Balance a 23.3 kg lift so that it rises by itself with 12 N when let go. The weight hangs on two ropes inside an aluminium pillar and travels 680 mm.

Datum is the weight's vertical axis at its top. The shaft is 106 mm wide and reaches from y = −32 to +27; a rib 36 mm wide in the middle of its front stands in to y = −28. Length may be up to 1,000 mm. The ropes end in M6 studs, 10 mm long, at (9.8, 10) and (−9.8, −10). A plastic guide goes on each end, held by M6 screws at x ±35, y 0. For transport, an M8 screw comes through the front wall at x = −40, 430 mm below the top. Its tip reaches y = −17 and must carry the weight.

The guides, their screws and the ropes' ends weigh about 0.2 kg together. Arms vary by up to 0.74 kg each way from casting to casting; steel plates on the lift's carriage take that out, so all weights are alike. 150 a year.

23.3 kg plus 12 N of surplus asks for 24.5 kg with the guides. Steel flat bar of 100 × 50 mm gives that in 620 mm (24.3 kg), so nothing denser or dearer is needed. The section leaves 3 mm at each side, 3 mm to the rib and 2 mm at the back, and only the guides touch the shaft.

The bar is sawn 30 mm over length, as rolled bar can be some 4% light. It is weighed, and its lower end is sawn to leave 24.3 kg; the upper end keeps its place for ropes and parking hole. Only then is it drilled, tapped and painted, or the saw would take the lower guide's threads.

The rope threads are 15 mm deep, so the 10 mm studs never bottom. The parking hole is 9 mm wide and 12 mm deep. The bar's face is at y = −25, so the screw enters by 8 mm and has 4 mm in hand before it touches the floor of the hole.

The part in CadQuery (millimetres):

```python
"""Counterweight. It stands on z = 0 with its lower end; the brief's datum, its top, is at z = 620. With its shoes 24.5 kg, against 23.3 kg of arm, cables and chain; the bar is weighed, and its lower end is sawn to suit before it is drilled."""

import math
import cadquery as cq

WEIGHT_AT = (0, 46)
WEIGHT_W = 100
WEIGHT_D = 50
WEIGHT_L = 620
WEIGHT_TOP = 1480
SHOE_SCREW_X = 35
PARK_AT = (-40, 1050)
YOKE_AT = (63, -16)
ROPE_OFFSET = 14
HEAD_ANGLE = math.degrees(math.atan2(YOKE_AT[1] - WEIGHT_AT[1], YOKE_AT[0] - WEIGHT_AT[0]))
PITCH = {2: 0.4, 2.5: 0.45, 3: 0.5, 4: 0.7, 5: 0.8, 6: 1, 8: 1.25, 10: 1.5}
CLEAR = {2: 2.4, 3: 3.4, 4: 4.5, 5: 5.5, 6: 6.6, 8: 9, 10: 11}
UP, DOWN = (0, 0, 1), (0, 0, -1)


def tapped(at, along, m, deep):
    pitch = PITCH[m]
    return bore(at, along, round(m - pitch, 2), deep + 3 * pitch, m, deep)


def polar(r, angle):
    return r * math.cos(math.radians(angle)), r * math.sin(math.radians(angle))


def bore(at, along, d, depth, thread=0, deep=0):
    """The tool for a hole with its drill point and thread (plain, at the major diameter)."""
    r, mouth = d / 2, (thread or d) / 2
    wall = [(mouth, -0.5)]
    wall += [(mouth, deep), (r, deep)] if thread else []
    tool = (
        cq.Workplane("XZ")
        .polyline([(0, -0.5), *wall, (r, depth), (0, depth + 0.6 * r)])
        .close()
        .revolve(360, (0, 0), (0, 1))
    )
    return tool.val().moved(cq.Plane(origin=at, normal=along).location)


ROPES = [polar(side * ROPE_OFFSET, HEAD_ANGLE + 90) for side in (-1, 1)]
WEIGHT_HOLES = [
    *(tapped((*at, WEIGHT_L), DOWN, 6, 15) for at in ROPES),
    *(tapped((x, 0, z), way, 6, 12) for x in (-SHOE_SCREW_X, SHOE_SCREW_X) for z, way in ((0, UP), (WEIGHT_L, DOWN))),
]
PARK_HOLE = bore((PARK_AT[0], -WEIGHT_D / 2, PARK_AT[1] - WEIGHT_TOP + WEIGHT_L), (0, 1, 0), CLEAR[8], 12)  # the parking screw is run in here whenever the arm is off, and for transport

weight = cq.Workplane("XY").box(WEIGHT_W, WEIGHT_D, WEIGHT_L, centered=(True, True, False))
for hole in [*WEIGHT_HOLES, PARK_HOLE]:
    weight = weight.cut(cq.Workplane(obj=hole))

result = weight
```
